Each arm of a spraying drone is a 40 mm carbon tube, held between two level hub plates whose inner faces lie 25 mm above and below the tube's axis. This part grips the tube where it leaves the hub. At peak thrust the tube pushes it upward with 1.1 kN, and it has to pass that on to the plates. Both plates have 3.4 mm holes 17 mm to each side of the axis, and the upper one also has a 5 mm access hole 26.5 mm to one side. On the other side a 6 mm post stands 28.4 mm from the axis. A repairer must be able to free the tube and grip a new one without damaging it. We use 1,200 a year.

A solid ring would need either a loose fit or glue, and the tube has to come out again. So this is a slit ring: the bore is 40.05 mm, and one M4 screw closes a 1.5 mm slit until the ring grips all round. Over the 11 mm between the bore's lead-ins, 1.1 kN is only 1100 / (40 x 11) = 2.5 MPa on the carbon. The pinch screw presses harder than that, so it is drawn to 1 N m and no more. That is a pull of about 1 / (0.2 x 0.004) = 1250 N, which the ear levers about the ring's back to 1250 x 48.5 / 22 = 2.8 kN, or 6.3 MPa. Both together put 8.8 x 20 / 1.5 = 117 MPa round the tube's 1.5 mm wall, and carbon laminate bears about 200 MPa in compression even across its fibres.

The block is 50 mm high and fills the gap between the plates, so the upward push goes straight into the upper plate. M3 holes are tapped 7 mm deep from both edges, at 17 mm to each side, where the metal beside the bore is deep enough for them. The pinch screw sits under the access hole, on an ear that steps down to 9 mm above the axis to make room for its head. The back reaches only 24 mm, which leaves 1.4 mm to the post. It is milled from 6061 plate and slit last, so the bore stays round while it is cut.

The part in CadQuery (millimetres):

```python
"""Root clamp. The tube's axis is z, and y is up."""

import cadquery as cq

LEAD_IN = 0.5
M4_CLEAR = 4.5
PITCH = {3: 0.5, 4: 0.7}
THREAD_DEPTH, PILOT_DEPTH = 7, 9    # blind M3 holes
PLATE_GAP = 50
CLAMP_T = 12
CLAMP_BORE = 40.05
CLAMP_SLIT = 1.5
CLAMP_BACK, CLAMP_EAR, CLAMP_STEP = -24, 31, 22     # across the tube
CLAMP_EAR_Z, CLAMP_CORNER = 9, 3
CLAMP_SCREW, CLAMP_PINCH = 17, 26.5

top = PLATE_GAP / 2

clamp = (
    cq.Workplane("XY", origin=(CLAMP_BACK, 0, 0))
    .box(CLAMP_EAR - CLAMP_BACK, PLATE_GAP, CLAMP_T, centered=(False, True, True))
    .edges("|Z and <X")
    .fillet(CLAMP_CORNER)
)

steps = (
    cq.Workplane("XY")
    .pushPoints([(CLAMP_STEP, side * (CLAMP_EAR_Z + top / 2)) for side in (1, -1)])
    .box(CLAMP_EAR, top, 2 * CLAMP_T, centered=(False, True, True))
)
clamp = clamp.cut(steps)

for face in (">Z", "<Z"):
    clamp = (
        clamp.faces(face)
        .workplane(origin=(0, 0, 0))
        .cskHole(CLAMP_BORE, CLAMP_BORE + 2 * LEAD_IN, 90)
    )

slit = cq.Workplane("XY").box(2 * CLAMP_EAR, CLAMP_SLIT, 2 * CLAMP_T, centered=(False, True, True))
clamp = clamp.cut(slit)

for face in (">Y", "<Y"):
    clamp = (
        clamp.faces(face)
        .workplane(origin=(0, 0, 0))
        .pushPoints([(CLAMP_SCREW, 0), (-CLAMP_SCREW, 0)])
        .cboreHole(3 - PITCH[3], 3, THREAD_DEPTH, PILOT_DEPTH)
    )

pinch = cq.Workplane("XZ", origin=(CLAMP_PINCH, 0, 0))
clamp = clamp.cut(pinch.circle(M4_CLEAR / 2).extrude(-top))
clamp = clamp.cut(pinch.circle(4 / 2).extrude(top))

result = clamp
```
